Three bearing pins in a spot welder, two of 20 mm and one of 16 mm, each run through a pair of plates and must neither turn nor slide out. Each pin has a cross slot 4.2 mm wide, flush with the outer face of one plate, with its flat 5.5 mm from the pin's axis and 0.5 mm corner radii. The plate has two M5 threads 15 mm from the axis on the slot's side, 10 mm either way from the centre line. Bush friction tries to turn a pin with up to 9 N m. The air is damp, and the yearly need is 600.

One flat plate can stop both movements if it lies on the machine's plate and reaches into the pin's slot. I make it 4 mm thick, 0.2 mm less than the slot, and 16 × 34 mm.

Its inner edge stands 6.1 mm from the pin's axis. That clears the slot's corner radii and still overlaps the 20 mm pin by 3.9 mm and the 16 mm pin by 1.9 mm, so one piece serves all three. When the pin tries to turn, its flat meets this edge. On the larger pin the contact is about 7.9 mm off centre, so 9 N m becomes 1.1 kN, most of it on the nearer of two M5 screws.

S235 is enough for that. The piece is laser-cut, tumbled so that no burr lifts it off the plate, and zinc-plated against the damp. The holes are 5.5 mm.

CAD program (build123d, mm):

```python
"""Pin keeper."""

from build123d import *

PIN_FLAT = 5.5
PIN_SLOT_R = 0.5
KEEPER_T, KEEPER_W, KEEPER_L = 4, 16, 34
KEEPER_SCREWS = [(15, -10), (15, 10)]
CLEAR = {3: 3.4, 4: 4.5, 5: 5.5, 6: 6.6, 8: 9, 10: 11}


def round_holes(places, d):
    with Locations(*places):
        Circle(d / 2, mode=Mode.SUBTRACT)


with BuildPart() as part:
    with BuildSketch():
        with Locations((PIN_FLAT + PIN_SLOT_R + 0.1 + KEEPER_W / 2, 0)):
            RectangleRounded(KEEPER_W, KEEPER_L, 2)
        round_holes(KEEPER_SCREWS, CLEAR[5])
    extrude(amount=KEEPER_T)

result = part.part
```
